- Carries an air cylinder's push to a pinion: 880 N out, 740 N back, over 44.7 mm.
- Datum: rod axis, x = 0 at the pitch point, rod out toward +x.
- Pinion: 40 teeth, module 2, 20°, its axis 48 mm to the side; with the rod out, one of its teeth is centred on x = 0.
- Two fixed rollers, 19 mm across, at x = −23 and 3, touch the back 10 mm behind the rod axis.
- Rod end, with the rod out: collar face at x = −41; an 8 mm neck, then a head 12.4 mm across from x = −33.9 to −29. It may sit slightly off line, and the rack must drop over it sideways.
- Room: a 32 mm bore round the rod axis at the left, a wall at x = 78, a ledge 9.2 mm below the axis, and 12 mm free above.
- Greased; 300 a year.

The back is a roller track and the front a gear, so both are induction-hardened, on C45 milled from bar; the back is then ground.

The section is 20 × 18 mm, 27 mm over its corners, and passes the 32 mm bore. It clears the ledge by 0.2 mm. The pitch line lies 8 mm in front of the rod axis, which meets the pinion's 40 mm pitch radius.

The length is 108 mm, from x = −40 to 68. That leaves 10 mm to the wall with the rod out, and keeps both rollers on the back with the rod in. Fourteen tooth gaps cover the stroke with some to spare at each end.

A T-slot across the left end takes the rod end's head with 0.1 mm of play and lets it float sideways, so a small misalignment doesn't bend the rod. Its lips are 6 mm thick.

The model, in CadQuery:

```python
"""Rack. About the rod's axis; x = 0 lies at the pitch point when the rod is out."""

import math
import cadquery as cq

MODULE = 2
PRESSURE = 20
BACKLASH = 0.08
PITCH = math.pi * MODULE
RACK_L, RACK_DEPTH, RACK_H, RACK_START, RACK_GAPS = 108, 20, 18, -40, range(-3, 11)
SLOT_LIP, SLOT_NECK, SLOT_HEAD, SLOT_T = 6, 8.6, 13, 5  # a T-slot across the rack's end: the rod end floats in it, so rod and rack needn't be in line

lean, pitch_line = math.tan(math.radians(PRESSURE)), RACK_DEPTH / 2 - MODULE
half = PITCH / 4 + BACKLASH / 2

gap = (
    cq.Workplane("XY")
    .polyline([(side * (half + y * lean), y) for side, y in ((-1, MODULE), (-1, -1.25 * MODULE), (1, -1.25 * MODULE), (1, MODULE))])
    .close()
    .extrude(RACK_H, both=True)
    .val()
)
gaps = (
    cq.Workplane("XY")
    .pushPoints([(k * PITCH, pitch_line) for k in RACK_GAPS])
    .eachpoint(lambda loc: gap.moved(loc))
)

rack = (
    cq.Workplane("XY", origin=(RACK_START, 0, 0))
    .box(RACK_L, RACK_DEPTH, RACK_H, centered=(False, True, True))
    .cut(gaps)
)
for start, long, high in ((0, SLOT_LIP, SLOT_NECK), (SLOT_LIP, SLOT_T, SLOT_HEAD)):
    rack = rack.cut(
        cq.Workplane("XY", origin=(RACK_START + start, 0, 0))
        .box(long, RACK_DEPTH, high, centered=(False, True, True))
    )

result = rack
```
